- Seals the key panel of an outdoor robotic mower to the flat deck beneath it, against rain and splashing.
- The panel presses with a wall 1.8 mm wide at its foot. Datum: middle of the wall's rear edge, outside face.
- Outline of the wall: 115.5 mm long, 126 mm wide, corners 8 mm. At the front it bulges 4 mm further over the middle 52 mm, with flanks that start 32 mm off centre.
- Closed gap between wall and deck: 1.9 mm.
- Screw bosses inside the wall reach the deck. The closest are 7.3 mm across, 111 mm forward and 20.5 mm off centre.
- The panel is held by six screws only, so the closing force must stay low.
- 20,000 a year; laid in place by hand.

Six screws can't press a hard rubber ring evenly round such a long wall, so soft closed-cell EPDM foam is the choice. It takes up moulding errors and soaks up no water. A flat ring is cheaply cut from sheet on a steel-rule die.

The sheet is 3 mm thick. Closed to 1.9 mm it is squeezed by 1.1 mm, or 37 %, which leaves room for a deck or wall that is a few tenths out.

The ring is 5 mm wide under a wall of 1.8 mm. That leaves 1.2 mm outside the wall and 2 mm inside it, so a ring laid slightly askew still seals, and it is wide enough to handle without tearing. At the front bulge its inner edge passes the screw bosses by about 1 mm; more width inward would ride up on them.

The part in OpenSCAD (millimetres):

```openscad
// Panel gasket. Foam ring under the panel's sealing wall. x is forward and z up from the deck; the datum, the middle of the wall's rear edge, lies at x = -86.

$fn = 96;

function oblong(x0, x1, half, radius) = [[x0, half, radius], [x1, half, radius]];

PANEL_BOX = concat(oblong(-86, 29.5, 63, 8), [[29.5, 32, 6], [33.5, 26, 6]]);      // the sealing wall's outside face; it bulges forward in the middle
PANEL_GASKET = 3;

function unit(v) = v / norm(v);

// The points of the arc that rounds corner p, between its neighbours a and b.
function fillet(a, p, b, r) =
    let (
        u = unit(a - p),
        v = unit(b - p),
        turn = 180 - acos(u * v),
        centre = p + unit(u + v) * r / cos(turn / 2),
        start = p + u * r * tan(turn / 2) - centre,
        from = atan2(start[1], start[0]),
        sweep = sign(cross(-u, v)) * turn,
        steps = ceil($fn * turn / 360)
    )
    [for (i = [0:steps]) centre + r * [cos(from + sweep * i / steps), sin(from + sweep * i / steps)]];

// An outline that is symmetric about the x axis, from the [x, y, radius] corners of its left side, rear first.
module plan(corners, grow = 0) {
    ring = concat(
        [for (c = corners) [c[0], -c[1], c[2]]],
        [for (i = [len(corners) - 1:-1:0]) corners[i]]
    );
    n = len(ring);
    xy = [for (c = ring) [c[0], c[1]]];

    offset(delta = grow)
        polygon([
            for (i = [0:n - 1])
                each fillet(xy[(i + n - 1) % n], xy[i], xy[(i + 1) % n], ring[i][2])
        ]);
}

linear_extrude(height = PANEL_GASKET)
    difference() {
        plan(PANEL_BOX, 1.2);
        plan(PANEL_BOX, -3.8);
    }
```
